- Closes the back of a joint motor in a walking robot, holds the rotor's rear bearing and carries the driver board.
- Datum: the step in the aluminium housing on which the part stops; distances run rearward. Behind it the housing's bore is 67.2 mm, 3 mm deep.
- Bearing: 21 outside, 4 wide, from -3 to +1.
- A 2 mm pin reaches in from the housing to radius 32, at 180°, centred at +1.1.
- Stator: four terminal collars of 2.85 mm at radius 18.3, at -50, 0, 50 and 180°. The windings end at -0.5 between radii 17 and 30.5.
- Encoder ring on the rotor: 25.6 across, front face at +2.6, on a hub of 16.6.
- Board: 50 across, underside at +6, two M2 screws at radius 22.6, at 90 and 270°. Its parts hang 3 mm down inside radius 20.5.
- Some joints add a cover with four M3 screws at radius 30.2, at 45° and every 90° on.
- Takes a few watts of heat from the board; runs at up to 80 °C.
- 42,000 a year.

Bearing, stator terminals and board must all share one axis and one angle, so I make a single turned piece of 6061-T6. Being aluminium like the housing, it keeps its fit when both warm up, and it leads the board's heat outward.

The disc is 67.25 across, 0.05 over the bore, and goes in while the housing is warm. It is only 3 mm thick, so a hub of 24.6 reaches 3 mm forward inside the windings to give the bearing its full width. A 1 mm lip stands 0.2 behind the bearing; its 19.4 bore lets the encoder's hub through.

A recess of 26.8 would clear the encoder ring by 0.6 all round. The rear rim starts at radius 20.5, outside the board's parts, and runs out to 33 so that it also holds the cover's threads. With so small a recess, the rest of the floor inside this rim would lie at +3, just where the board's parts end, so live parts could touch bare aluminium. The recess, whose floor is at +2.2, is therefore turned out to radius 20.5; that leaves the parts 0.8 mm, and the disc is 2.2 thick there.

A notch 2.04 wide drops over the pin and sets the angle. Four 3 mm holes then take the terminal collars.

CAD program (CadQuery, mm):

```python
"""Large end shield. z = 0 is the motor's output face and z points forward: the housing's step lies at z = -47, and rearward is -z."""

import math
import cadquery as cq

SIZE_R, STATOR = 36, 66
SHIELD_Z = -47
BACK_Z = -50
BOARD_Z = -53
ROTOR_BEARINGS_Z, ROTOR_END = (-32, -48), -49.6
ROTOR_RACE = 21
ROTOR_WIDE = 4
KEY_D, KEY_LONG, KEY_Z = 2, 4, -48.1  # the pin that clocks the end shield
BOARD_SCREW_R = 22.6
BOARD_RIM = 20.5
PHASE_R = 18.3
PHASE_ANGLES = (-50, 0, 50)
PIN_COLLAR = 3
COVER_SCREW_R = 30.2
RING_PRESS = 0.012
SLIP = 0.04
SHIELD_FIT = 0.05

PHASE_PINS = [(PHASE_R * math.cos(math.radians(a)), PHASE_R * math.sin(math.radians(a))) for a in PHASE_ANGLES]
PIN_COLLARS = [*PHASE_PINS, (-PHASE_R, 0)]

r, seat, z = STATOR / 2 + 0.6 + SHIELD_FIT / 2, (ROTOR_RACE - RING_PRESS) / 2, ROTOR_BEARINGS_Z[1]
rim, notch = r - 0.6, KEY_LONG - SIZE_R
outer = [(12.3, z + ROTOR_WIDE), (12.3, SHIELD_Z), (r - 0.2, SHIELD_Z), (r, SHIELD_Z - 0.2), (r, BACK_Z), (rim, BACK_Z), (rim, BOARD_Z)]
# One recess, out to the rim, clears both the encoder ring and the parts under the board
inner = [(seat + 0.3, z + ROTOR_WIDE), (seat, z + ROTOR_WIDE - 0.3), (seat, z - 0.2), (9.7, z - 0.2), (9.7, ROTOR_END + 0.4), (BOARD_RIM, ROTOR_END + 0.4), (BOARD_RIM, BOARD_Z)]

slot = (
    cq.Workplane("XY", origin=(notch - 3, 0, SHIELD_Z + 1))
    .slot2D(6 + KEY_D + SLIP, KEY_D + SLIP)
    .extrude(KEY_Z - KEY_D / 2 - 0.3 - SHIELD_Z - 1)
)

result = (
    cq.Workplane("XZ")
    .polyline([*outer, *inner[::-1]])
    .close()
    .revolve(360, (0, 0, 0), (0, 1, 0))
    .cut(slot)
    .copyWorkplane(cq.Workplane("XY", origin=(0, 0, SHIELD_Z)))
    .polarArray(BOARD_SCREW_R, 90, 360, 2)
    .hole(2)
    .copyWorkplane(cq.Workplane("XY", origin=(0, 0, SHIELD_Z)))
    .pushPoints(PIN_COLLARS)
    .hole(PIN_COLLAR)
    .copyWorkplane(cq.Workplane("XY", origin=(0, 0, SHIELD_Z)))
    .polarArray(COVER_SCREW_R, 45, 360, 4)
    .hole(3)
)
```
